When a clay thrower's arm is cocked it presses a limit switch, which stops the motor. The switch's bracket needs a firm place on the head frame.

Datum: the arm shaft's axis at the top of the frame rails, x right, y rearward.
- Two rails run lengthwise, 20 mm wide from x ±63 to ±83. Their corners are rounded to 4 mm, so their tops are flat from x ±67 to ±79.
- The bracket's foot is 2 mm thick and lies from y 309 to 335. Two M4 × 6 screws hold it from above at (−49, 325.75) and (−19, 325.75).
- The switch's own holes should stand 23 mm above the rail tops, 19 mm above the underside of the foot. The bracket allows 2 mm either way.
- The switch body reaches forward to y 291.
- The load is a few newtons, with constant vibration.
- Outdoors, 1,000 a year.

Position matters here, not strength. A flat plate across both rails gives the bracket a stiff base and welds down on each side.

It is 4 mm thick. That puts the bracket at its nominal height, with the full 2 mm of adjustment left each way, and gives the M4 screws 4 mm of thread without coming through.

It is 156 mm wide, so it rests on 11 mm of each rail's flat and leaves 1 mm of flat and the rounded corner for the weld. A 3 mm fillet ends 2 mm out on the round, where the rail has dropped only 0.5 mm, so it has room. Lengthwise it covers y 283 to 347, under the whole switch and its bracket.

The outline is laser-cut in mild steel. The two holes are drilled and tapped only after the frame is welded, because welding would shift them, and they are masked when the frame is coated.

The part in CadQuery (millimetres):

```python
"""Switch shelf."""

import cadquery as cq

FRAME_W = 166
PLATE_T = 4
SHELF_Y = 315
SHELF_L = 64
SWITCH_X = -34
SWITCH_Y = 300
SWITCH_W = 17.5
MOUNT_FOOT = 26
MOUNT_SCREW = 15
MOUNT_Y = SWITCH_Y + SWITCH_W / 2
MOUNT_SCREWS = [(SWITCH_X + s * MOUNT_SCREW, MOUNT_Y + MOUNT_FOOT - 9) for s in (-1, 1)]

PLATE_HALF = FRAME_W / 2 - 5

plate = (
    cq.Workplane("XY")
    .box(2 * PLATE_HALF, SHELF_L, PLATE_T, centered=(True, True, False))
    .edges("|Z")
    .fillet(3)
    .translate((0, SHELF_Y, 0))
)
screw_holes = cq.Workplane("XY").pushPoints(MOUNT_SCREWS).circle(4 / 2).extrude(PLATE_T)

result = plate.cut(screw_holes)
```
